- Holds the plug connection of a heated glue head, where the heater lead from the machine meets the head's own wires.
- Datum: the glue nozzle's axis (x to the right), the barrel's underside (z up), and the front face of the head plate (depth forward).
- The head plate ends at x 57. It offers two M3 screws from behind, at x 53.5, z 58 and 77. A 1.5 mm lid lies between plate and housing.
- A clamping bridge and an insulating plate reach out to x 46 and must stay clear.
- Socket: bought, five contacts, M12 x 1 thread 8 mm long, facing up at x 68.5, depth 15.
- The head's 4.5 mm sleeved lead leaves straight down below the socket, with a crimped 8 mm stop ring inside as strain relief.
- 24 V, 5 A. Metal parts must be earthed by an M3 ring terminal.
- Hand pull on the plug: 50 N.
- 300 a year.

The wires are joined to the socket first and closed in afterwards, so the housing is a block hollowed from behind, where the lid goes. It is milled from 6061-T6 in two set-ups.

It measures 32 x 33 mm and is 29.5 mm deep, and starts at x 50, 4 mm clear of the bridge. The left wall is 8 mm thick because both head plate screws enter there. The plate ends too soon to hold the right side, so a third M3 thread at the upper right holds only the lid. The top wall is 6 mm and tapped for the socket. The bottom wall is 3 mm, with a 5.5 mm hole for the lead in its grommet; the stop ring cannot pass it.

The front wall is 9 mm thick and takes a blind M3 thread for the earth terminal.

A 50 N pull acts 15 mm outside the two screws, which stand 19 mm apart: 50 × 15 / 19 = 39 N sideways on each, besides 25 N upward. It also acts 15 mm in front of the plate and tips the housing over its top edge, 26 mm above the lower screw: 50 × 15 / 26 = 29 N of tension in that screw.

The model, in build123d:

```python
"""Terminal housing. x and z are the brief's; y runs backward from the nozzle's axis, and the head plate's front face is at y 41."""

from build123d import *

PITCH = {3: 0.5, 4: 0.7, 5: 0.8, 6: 1, 8: 1.25, 10: 1.5, 12: 1}  # metric coarse; M12 x 1 on panel fittings
SHEET_T = 1.5
BARREL_FLAT = 33
LEAD_HOLE = 5.5
INSULATOR_T = 8
HEAD_BACK = BARREL_FLAT + INSULATOR_T
TERMINAL_X, TERMINAL_Y, TERMINAL_Z, TERMINAL_PORT = (50, 82), 10, (51, 84), (68.5, 26)
TERMINAL_SCREWS = [(53.5, 58), (53.5, 77)]
TERMINAL_LID_SCREW = (78.5, 80.5)
TERMINAL_EARTH = (73, TERMINAL_Y + 9, 63)
FITTING_D = 12
UP = (0, 0, 1)
DOWN = (0, 0, -1)
RIGHT = (1, 0, 0)
FRONT = (0, -1, 0)
CUT, STANDING = Mode.SUBTRACT, (Align.CENTER, Align.CENTER, Align.MIN)


def facing(point, way):
    """A place at the point whose z axis points that way."""
    return Location(Plane(point, x_dir=RIGHT if abs(Vector(way).X) < 0.01 else None, z_dir=way))


def pad(size, radius, zs, at=((0, 0),), plane=Plane.XY, mode=Mode.ADD):
    """Rectangles with round corners, or slots, between two heights over a plane."""
    with BuildSketch(plane.offset(zs[0])) as sketch:
        with Locations(*at):
            if 2 * radius < min(size):
                RectangleRounded(*size, radius)
            else:
                SlotOverall(max(size), min(size), rotation=90 * (size[1] > size[0]))
    extrude(sketch.sketch, zs[1] - zs[0], dir=plane.z_dir, mode=mode)


def holes(points, way, d, depth):
    with Locations(*[facing(p, way) for p in points]):
        Cylinder(d / 2, depth, align=STANDING, mode=CUT)


def blind_threads(points, way, d, depth):
    holes(points, way, d, depth)
    holes(points, way, d - PITCH[d], depth + 2.5 * PITCH[d])


def at_y(y, points):
    return [(x, y, z) for x, z in points]


back = HEAD_BACK - SHEET_T
with BuildPart() as housing:
    pad((TERMINAL_X[1] - TERMINAL_X[0], TERMINAL_Z[1] - TERMINAL_Z[0]), 1, (-back, -TERMINAL_Y), [(sum(TERMINAL_X) / 2, sum(TERMINAL_Z) / 2)], Plane.XZ)
    pad((21, 24), 5.5, (-back, -TERMINAL_EARTH[1]), [(TERMINAL_PORT[0], TERMINAL_Z[0] + 15)], Plane.XZ, CUT)
    holes([(*TERMINAL_PORT, TERMINAL_Z[1])], DOWN, FITTING_D, 8)
    holes([(*TERMINAL_PORT, TERMINAL_Z[0])], UP, LEAD_HOLE, 8)
    blind_threads(at_y(back, [*TERMINAL_SCREWS, TERMINAL_LID_SCREW]), FRONT, 3, 7)
    blind_threads([TERMINAL_EARTH], FRONT, 3, 6)

result = housing.part
```
